- Ends the closing swing of a grapple's tine, so that its cylinder doesn't bottom.
- Datum: the hinge axis with the tine shut; x outward, z up.
- It sits under the tail of the tine's shell, a flat 128 mm wide. The tail's underside starts at x −44, z −76 mm, where the shell ends, and falls outward at 30°.
- It meets the upright edge of the drum's floor plate at x −40, from z −110 to −90.
- Two stops share 209 kN at worst, 104 kN each, when warm trapped oil presses the shut tine.
- Hinge ears stand 77.5 mm either side of the tine's middle.
- Twelve to a grapple, 144 a year.

The stop fills the corner between a sloping shell and an upright edge, so it is a wedge. I cut it by laser from 25 mm S355 and weld it to the shell.

Its upright face is about 43 mm high and runs down to z −122, 12 mm below the floor plate. The plate's full 20 mm edge therefore bears on it: 104,000 / (25 × 20) = 208 MPa. That is high, but under the steel's yield.

The wedge is 60 mm long, which gives about 69 mm along the slope. The slope helps, because part of the push presses the wedge against the shell. The rest, some 90 kN, shears the weld. One flank is flush with the tail's edge, and at the heel the shell reaches only 5 mm past the wedge, too little for a full fillet. So I count two sides, the other flank and the outer end, 94 mm with a 6 mm throat: about 160 MPa. A fillet weld in S355 may bear some 240 MPa.

The stops sit at the two edges of the tail, close to the tine's side plates and 13.5 mm clear of the ears. Both should touch together, or one takes more than its half.

The part in OpenSCAD (millimetres):

```openscad
// Closing stop. A wedge under the shell's tail, drawn with the tine shut: its heel meets the floor plate.
//
// The hinge axis is x = y = 0; x points outward and y up (the brief's z), and the thickness runs along z from 0.

$fn = 96;

NOSE_R = 80;
SHELL_C = [470, -250];
SHELL_R = 385;
SHELL_T = 8;
HEEL_T = 25;  // closing stops
HEEL_DEPTH = 112;
SWING = 63;
HINGE_X = 480;
FLOOR_FLAT = 440;
TAIL_ANGLE = atan2(SHELL_C[1], SHELL_C[0]) + acos(-(SHELL_R + NOSE_R) / norm(SHELL_C));

function polar(r, angle) = [r * cos(angle), r * sin(angle)];

tail = TAIL_ANGLE - SWING;
start = polar(-NOSE_R - SHELL_T, tail);
x = FLOOR_FLAT - HINGE_X;
heel = start[1] + (x - start[0]) * tan(tail - 90);

linear_extrude(height = HEEL_T)
    polygon([
        [x, heel],
        [x, -HEEL_DEPTH - 10],
        [x + 60, -HEEL_DEPTH - 10],
        [x + 60, heel + 60 * tan(tail - 90)]
    ]);
```
